Three tables surround our robot's column, each on a horizontal beam. This part is the beam's end plate, by which it is fixed to the column and can be taken off again.

From the beam's axis as datum: the beam is a 100 mm square steel tube with a 4 mm wall. The column's flat face has M10 threads at ±45 mm across and ±65 mm up and down. Screws go in from the beam's side, with a straight key passing along the tube.

The load is a person leaning on the table's far corner: 500 N, 0.8 m from the column, so 400 N m of bending. At a table's end, the same 500 N also twists the beam with 200 N m. Neighbouring fittings leave 150 mm of width and, centred on the axis, 160 mm of height. Indoor use, 30 a year.

Bending tries to pull the upper screws out. With the plate 160 mm high, they work at 145 mm from its lower edge: 400 / 0.145 / 2 = 1.4 kN each, an easy load for M10.

The screws sit 15 mm above and below the tube's faces, so that strip of plate bends. At 12 mm thick and 120 mm wide it sees 2 x 1,400 x 15 / 2,880 = 15 MPa. At the lower edge, 30 mm below the tube, the same force gives 29 MPa. The same 15 mm keeps a 16 mm screw head 7 mm clear of the tube, which leaves room for the weld and the key.

It is a plain S235 plate, since it is welded to a steel tube. The laser cuts the outline with 8 mm corners, four 11 mm holes and a 40 mm hole in the middle. Nothing needs machining: the 1 mm of play in the holes is enough to level the table across the beam. Paint follows welding.

The model, in build123d:

```python
"""Beam flange. The origin is on the beam's axis at the face toward the column; z runs out along the beam, and y is up."""

from dataclasses import dataclass, replace
from build123d import *

X, Y, Z = Vector(1, 0, 0), Vector(0, 1, 0), Vector(0, 0, 1)
LEAD = 0.5  # lead-in chamfer
WASHERS = {4: (4.3, 12, 1.6), 5: (5.3, 15, 2), 12: (13, 24, 2.5)}
PITCH = {3: 0.5, 4: 0.7, 5: 0.8, 6: 1, 8: 1.25, 10: 1.5, 12: 1.75, 16: 2}
CLEAR = {3: 3.4, 4: 4.5, 5: 5.5, 6: 6.6, 8: 9, 10: 11, 12: 13.5, 16: 18}
COUNTERBORE = {3: 6.5, 4: 8, 5: 10, 6: 11, 8: 15, 10: 18, 12: 20}
BEAM_FLANGE = (120, 160, 12)
ROW_PITCH = 65
ROW_W = 90


def frame(origin, z_dir, x_dir):
    return Plane(origin, x_dir, z_dir).location


TOOL_AT = frame((0, 0, 0), X, Y)


@dataclass(frozen=True)
class Holes:
    """Equal holes, from their mouths against `out`. how: drill, sink (flat floor), ream, tap, bore (milled), seat (a fit with a lead-in)."""

    spots: list
    out: Vector
    d: float
    depth: float
    how: str = "drill"
    through: bool = False
    fine: float = 0

    @property
    def pitch(self):
        return self.fine or PITCH[self.d]


@dataclass(frozen=True)
class Flat:
    """A milled face, pocket or window: the box between two corners, open toward `out`, with corners of radius r."""

    lo: tuple
    hi: tuple
    out: Vector
    r: float = 0


@dataclass(frozen=True)
class Groove:
    """A milled slot along an arc, from its start about the axis `out` through its centre."""

    centre: Vector
    start: Vector
    out: Vector
    angle: float
    width: float
    depth: float


@dataclass(frozen=True)
class Screws:
    """A screwed joint: where the heads bear, the way they face, and how much they pass through before their thread."""

    spots: list
    out: Vector
    m: int
    length: int
    grip: float
    kind: str = "Screw"

    def at(self, place):
        return replace(self, spots=[point(place, p) for p in self.spots], out=turned(place, self.out))

    def level(self, rise):
        return [Vector(p) + self.out * rise for p in self.spots]

    def clear(self, sink=0):
        shanks = [Holes(self.level(0), self.out, CLEAR[self.m], self.grip, through=True)]
        return shanks + [Holes(self.level(sink), self.out, COUNTERBORE[self.m], sink, "sink")] * bool(sink)

    def slots(self, sink, travel):
        """Counterbored slots along x, for screws on washers that face up."""
        _, washer, t = WASHERS[self.m]
        steps = ((washer / 2 + 0.5, t), (CLEAR[self.m] / 2 + 0.25, self.grip + 1))
        return [Flat(p - (r + travel, r, depth), p + (r + travel, r, sink), Z, r - 0.1) for r, depth in steps for p in self.level(0)]

    def tapped(self, through=0):
        return [Holes(self.level(-self.grip), self.out, self.m, through or self.length - self.grip + 2 * PITCH[self.m], "tap", bool(through))]


def point(place, p):
    return (place * Pos(Vector(p))).position


def turned(place, way):
    return point(place, way) - place.position


def grid(xs, ys, zs):
    return [Vector(x, y, z) for x in xs for y in ys for z in zs]


def both(v):
    return (-v, v)


BEAM_SCREWS = Screws(grid([BEAM_FLANGE[2]], both(ROW_W / 2), both(ROW_PITCH)), X, 10, 25, BEAM_FLANGE[2])


def revolved(profile):
    """A solid of revolution about z, from (radius, z) corners."""
    return Solid.revolve(Face(Wire.make_polygon([(r, 0, z) for r, z in profile])), 360, Axis.Z)


def block(lo, hi, mode=Mode.ADD, r=0, along=Z):
    box = Solid.make_box(*(Vector(hi) - Vector(lo)), Plane(lo))
    add(box.fillet(r, box.edges().filter_by(Axis((0, 0, 0), along))) if r else box, mode=mode)


def machine(cuts):
    """Cuts a list of machined features from the part being built."""
    for cut in cuts:
        if isinstance(cut, Flat):
            block(cut.lo, cut.hi, Mode.SUBTRACT, cut.r, cut.out)
            continue
        if isinstance(cut, Groove):
            with BuildSketch(Plane(cut.centre, cut.start - cut.centre, cut.out), mode=Mode.PRIVATE) as slot:
                SlotArc(Edge.make_circle((cut.start - cut.centre).length, start_angle=0, end_angle=cut.angle), cut.width)
            extrude(slot.sketch, cut.depth, -cut.out, mode=Mode.SUBTRACT)
            continue
        r = cut.d / 2
        mouth = [(0, 0), (r + LEAD, 0), (r, -LEAD)] if cut.how == "seat" else [(0, 0), (r, 0)]
        floor = [(r, -cut.depth), (0, -cut.depth)]
        if cut.how == "tap" and not cut.through:
            core, end = r - cut.pitch / 2, -cut.depth - 2 * cut.pitch
            floor = [(r, -cut.depth), (core, -cut.depth), (core, end), (0, end)]
        with Locations(*[Plane(p, z_dir=cut.out) for p in cut.spots]):
            add(revolved(mouth + floor), mode=Mode.SUBTRACT)


def plate(width, height, thickness, r=0, hole=0, cuts=()):
    with BuildPart() as piece:
        with BuildSketch():
            if r:
                RectangleRounded(width, height, r)
            else:
                Rectangle(width, height)
            if hole:
                Circle(hole / 2, mode=Mode.SUBTRACT)
        extrude(amount=thickness)
        machine(cuts)
    return piece.part


result = plate(*BEAM_FLANGE, 8, 40, BEAM_SCREWS.at(TOOL_AT.inverse()).clear())
```
